A robot's turning axis is stopped by a lever that swings between two buffers. This upright piece carries the lever and gives the axis its zero mark.

Heights are from the floor, widths from the centre line, depths from the front face, which lies 372 mm from the turning axis.

- Stands on a foot plate whose top is at 175 mm.
- Two buffer plates, 20 mm thick, meet its front face from 175 to 460 mm high, their inner sides at ±128 mm. Each carries a buffer 60 mm high, centred at 420 mm and 39 mm in front of the wall.
- Lever pivot: a shoulder screw with an M20 thread, on the centre line at 215 mm. It is of class 12.9, with a 25 mm shoulder and a 17 mm neck. A loose 29 mm spacer holds the 20 mm lever off the wall, so the lever's middle is 39 mm in front.
- A pointed Ø5 feeler comes down on the centre line, 10 mm deep. It rests at 515 mm and can be pushed 12 mm further.
- Load: the turning pin pushes the lever sideways with 51 kN at about 492 mm.
- Room: a round cover of radius 432 mm; a turning disc at 546 mm.
- 300 a year, indoors under the cover.

The push runs parallel to the wall, so a flat plate takes most of it edgeways. I use 20 mm S355, laser-cut and welded to the foot and to the buffer plates.

At the foot the moment is 51 × (492 − 175) = 16.2 kNm. A section 320 mm wide and 20 mm thick has 341 cm³, so the stress is 47 MPa. The width also leaves 12 mm outside each buffer plate for its weld, and the rear corners stay 9 mm inside the cover.

The lever turns the push into 51 × 277 / 205 = 69 kN on the buffer and 18 kN back on the pivot, both 39 mm in front of the wall. Through the buffer plate, the 69 kN also bend the wall's 20 mm thickness, with 69 × 49 mm = 3.4 kNm. Spread at 45° from the buffer, this reaches the top 109 mm of the joint, which gives way only at 10.9 cm³ × 345 MPa = 3.8 kNm. So the wall holds, but its surface can yield there under the full push.

Above 465 mm the plate narrows to 80 mm at its top, since only the feeler needs that height. The top edge lies at 510 mm, 5 mm below the resting feeler. A 90° cone with a 10 mm mouth is drilled there, in the middle of the thickness, so the feeler centres itself. The lever's screw goes into an M20 thread right through the plate.

Round the thread, a steel boss, 38 mm across and 29 mm long, is welded to the front face and bored to fit the screw's 25 mm shoulder. With only a loose spacer there, the pivot's 18 kN at 39 mm would bend the screw's 17 mm neck with 0.70 kNm, which makes 1450 MPa, and class 12.9 yields at about 1100 MPa. The boss takes this bending at 160 MPa, and the fillet weld round it, with a 5 mm throat, at about 125 MPa. The bore, 25 H7, and the thread are cut in one clamping after welding, so that they line up. The boss also holds the lever off the wall, so I ask the lever's designer to leave out the loose spacer.

The part in CadQuery (millimetres):

```python
"""Stop wall. Carries the lever, and on its top the zero notch of the turning axis, A1. Y is the height above the floor."""

import math
import cadquery as cq

POINT = 140  # drill point
NOTCH = (10, 3, 6)
DECK = 150
STOP_PLATE = 20
STOP_SEAT = DECK + 5
WALL_HALF = 160
WALL_SHOULDER = 465
WALL_TOP = (40, 510)
LEVER_AT = 215
LEVER_THREAD = (20, 27)
LEVER_BOSS = (25, 38, 29)  # holds the lever screw's shoulder, which spares its neck the bending: bore, outside, length


def zero_notch(origin):
    mouth, pilot, deep = NOTCH
    tip = pilot / 2 / math.tan(math.radians(POINT / 2))
    return (
        cq.Workplane("XY", origin=origin)
        .polyline([
            (0, 1),
            (mouth / 2 + 1, 1),
            (pilot / 2, (pilot - mouth) / 2),
            (pilot / 2, -deep),
            (0, -deep - tip),
        ])
        .close()
        .revolve(360, (0, 0), (0, 1))
    )


STOP_FLOOR = STOP_SEAT + STOP_PLATE
A1_NOTCH = (0, WALL_TOP[1], STOP_PLATE / 2)


def mirrored(corners):
    """The corners on +X, followed by their mirror images."""
    return corners + [(-x, y) for x, y in corners[::-1]]


wall = (
    cq.Workplane("XY")
    .polyline(mirrored([(WALL_HALF, STOP_FLOOR), (WALL_HALF, WALL_SHOULDER), WALL_TOP]))
    .close()
    .extrude(STOP_PLATE)
    .edges("|Z and (not <Y)")
    .fillet(8)
)

bore, outside, length = LEVER_BOSS  # welded to the front face, z = 0
lever = cq.Workplane("XY", origin=(0, LEVER_AT, 0))
wall = wall.union(lever.circle(outside / 2).circle(bore / 2).extrude(-length))
wall = wall.cut(lever.circle(LEVER_THREAD[0] / 2).extrude(STOP_PLATE))
wall = wall.cut(zero_notch(A1_NOTCH))

result = wall
```
